Turning this ring by hand through 94 degrees opens and closes fourteen iris blades. It runs without grease in a 47.1 mm aluminium bore, on a ledge of 46 mm inside diameter, and all heights are taken from that ledge. Evenly spaced pins, 1.42 mm across, stand up to 0.96 mm above it, and each must be pushed round while it slides between radii of 17.6 and 21.1 mm; a 34 mm light path stays clear. A waved spring ring, 43.5 mm inside, presses down at 2.9 mm height with 2 to 3.5 N. An M2 lever enters radially at 1.45 mm height, midway between two pins, and in the worst case bends its thread with 316 N mm, up or down along the axis. The whole must be light and dark, and 5,000 are needed a year.

The ring has to be light, black and true to its bore, so it is turned from 6061 tube, milled, tapped and anodised. At 47 mm across it has 0.1 mm of running play.

An L-section puts metal only where it works. A 0.8 mm flange carries fourteen radial slots, 1.5 mm wide. They are open to the bore, since closed ends would reach into the light path. They are cut 1.05 mm deep, so the pins' tops clear the foot of the rim.

The rim is 3.5 mm wide and holds the M2 thread. If it ended at the spring's bore it would be 1.75 mm wide, and the lever's moment would give about 6 × 316/(2 × 1.75²) = 310 MPa at the hole's edge. That is below the alloy's bearing yield of about 350 MPa, but at most 0.45 mm of metal lies above and below the hole, and the thread would not hold. Each half of it would push with 1.5 × 316/1.75 = 271 N, which shears the metal on both sides of the hole at 271/(2 × 0.45 × 0.875) = 344 MPa, and the alloy breaks at about 205 MPa.

So the rim is carried inward to a 40 mm bore, only 2.8 mm high inside the spring. The slots pass under the rim and still clear the pins. With 3.5 mm of thread each half pushes with 1.5 × 316/3.5 = 135 N, and where the metal is thinnest, 0.35 mm above the hole, the shear is 135/(2 × 0.35 × 1.75) = 110 MPa. The lever's designer is asked to add 1.75 mm at its tip, for 3.75 mm of thread in all, so that it reaches right through the rim.

Under the spring, the rim's top is crowned to 4 mm radius, so the spring slides on the crown's middle and not on an edge.

CAD program (CadQuery, mm):

```python
"""Drive ring."""

from math import sqrt
import cadquery as cq

BLADES = 14
PITCH = 360 / BLADES
EDGE_BREAK = 0.1
MOUTH_D = 47.1
GUIDE_W = 1.5  # drive slots
RING_D = MOUTH_D - 0.1  # runs dry in the mouth, so that nothing creeps onto the blades
RING_BORE, RIM_BORE = 34.4, 40  # the rim is wide enough for 3.5 mm of the lever's thread
SPRING_BORE = 43.5  # inside it the rim stays below the crown
FLANGE, RING_H = 0.8, 2.9
RING_LEAD = 0.2  # leads the ring into the mouth and past the spring ring's groove
CROWN_R, CROWN_AT = 4, (RING_D + SPRING_BORE) / 4  # the spring ring slides on the rim's crown, clear of its edges
CROWN_DROP = CROWN_R - sqrt(CROWN_R ** 2 - (RING_D / 2 - CROWN_AT) ** 2)
SLOT_END_R, SLOT_DEPTH = 22, FLANGE + 0.25  # the slots run on under the rim, and clear the pins' tops
THREAD_D, THREAD_PITCH = 2, 0.4  # M2 for the lever
THREAD_Z = RING_H / 2  # above the ring's underside
TAP_END_R, DRILL_END_R = 18.2, 17.5  # tap and drill run on through the rim and graze the flange
FIRST_SLOT = PITCH / 2

ring = (
    cq.Workplane("XZ")
    .moveTo(RIM_BORE / 2, RING_H - CROWN_DROP)
    .lineTo(RIM_BORE / 2, FLANGE)
    .lineTo(RING_BORE / 2 + EDGE_BREAK, FLANGE)
    .lineTo(RING_BORE / 2, FLANGE - EDGE_BREAK)
    .lineTo(RING_BORE / 2, EDGE_BREAK)
    .lineTo(RING_BORE / 2 + EDGE_BREAK, 0)
    .lineTo(RING_D / 2 - RING_LEAD, 0)
    .lineTo(RING_D / 2, RING_LEAD)
    .lineTo(RING_D / 2, RING_H - CROWN_DROP)
    .threePointArc((CROWN_AT, RING_H), (SPRING_BORE / 2, RING_H - CROWN_DROP))
    .close()
    .revolve(360, (0, 0, 0), (0, 1, 0))
)

# Drive slots, open to the bore
slots = (
    cq.Workplane("XY")
    .polarArray(RING_BORE / 2, FIRST_SLOT, 360, BLADES)
    .slot2D(2 * SLOT_END_R - RING_BORE, GUIDE_W)
    .extrude(SLOT_DEPTH)
)
ring = ring.cut(slots)

# Tapped hole for the lever
for end_r, diameter in ((DRILL_END_R, THREAD_D - THREAD_PITCH), (TAP_END_R, THREAD_D)):
    ring = ring.cut(
        cq.Workplane("YZ", origin=(end_r, 0, THREAD_Z))
        .circle(diameter / 2)
        .extrude(RING_D / 2)
    )

result = ring
```
